Please design the plate that closes the underside of a robot's foot and carries its supply terminals.

It lies in a recess 4.5 mm deep. From the centre, the recess has a radius of 69 mm, less a radius of 8 mm round each bolt at (±46.7, ±46.7) and 6.5 mm round each dowel at (−10, ±60). Eight M3 threads lie at (±34, ±51.5) and (±51.5, ±34). The plate seats on a pad 6.4 mm wide under each neighbouring pair of threads, at the recess's full 4.5 mm. A foam seal inside them, 3 mm thick, lies in a rebate 2 mm deeper than the pads, and is squeezed to 2 mm when the plate is down.

The terminal block stands on the inner side, with 3.4 mm fixing holes at (−8, ±40). Nothing, screw heads included, may project from the recess, because the foot stands on a flat plate. The joint must hold IP66, and the terminals must stay put while a plug is pulled. One per robot, 1,000 a year.

A flat plate does all of this, so it is cut by laser from 5052 sheet, with no bends.

The recess sets the thickness. An M3 button head is 1.65 mm high, so 2.5 mm of sheet brings the stack to 4.15 mm and leaves 0.35 mm over the mounting face. Thinner sheet would bow more between the screws under the foam's push.

The outline follows the recess with 0.4 mm of clearance, including the bays round bolts and dowels. The eight screw holes are 3.4 mm. Two 3 mm holes at (−8, ±40) take press-in studs for the terminal block, so the block is fixed from inside and no loose screw passes through the sealed floor.

CAD program (CadQuery, mm):

```python
"""Foot cover."""

import cadquery as cq

CLEAR = {3: 3.4}
BOLT_R = 66
DOWELS = ((-10, -60), (-10, 60))
RECESS_R = 69
RECESS_CORNER = 4.5
SCREW_AT = (34, 51.5)
COVER = 2.5
TERMINAL_X = -8
STUD_Y = 40
COVER_SCREWS = [(i * x, j * y) for x, y in (SCREW_AT, SCREW_AT[::-1]) for i in (1, -1) for j in (1, -1)]
TERMINAL_STUDS = [(TERMINAL_X, side * STUD_Y) for side in (1, -1)]


def foot_recess(height, inset=0):
    """The cover's recess, which dodges the four bolts and two dowels."""
    core = (
        cq.Workplane("XY")
        .circle(RECESS_R - RECESS_CORNER)
        .extrude(height)
        .polarArray(BOLT_R, 45, 360, 4)
        .circle(8 + RECESS_CORNER)
        .cutThruAll()
        .pushPoints(DOWELS)
        .circle(6.5 + RECESS_CORNER - 0.5 + 0.5)
        .cutThruAll()
    )
    return (
        core.faces("<Z")
        .wires()
        .toPending()
        .offset2D(RECESS_CORNER - inset)
        .extrude(height, combine=False)
    )


cover = (
    foot_recess(COVER, 0.4)
    .pushPoints(COVER_SCREWS)
    .circle(CLEAR[3] / 2)
    .cutThruAll()
    .pushPoints(TERMINAL_STUDS)
    .circle(3 / 2)
    .cutThruAll()
)

result = cover
```
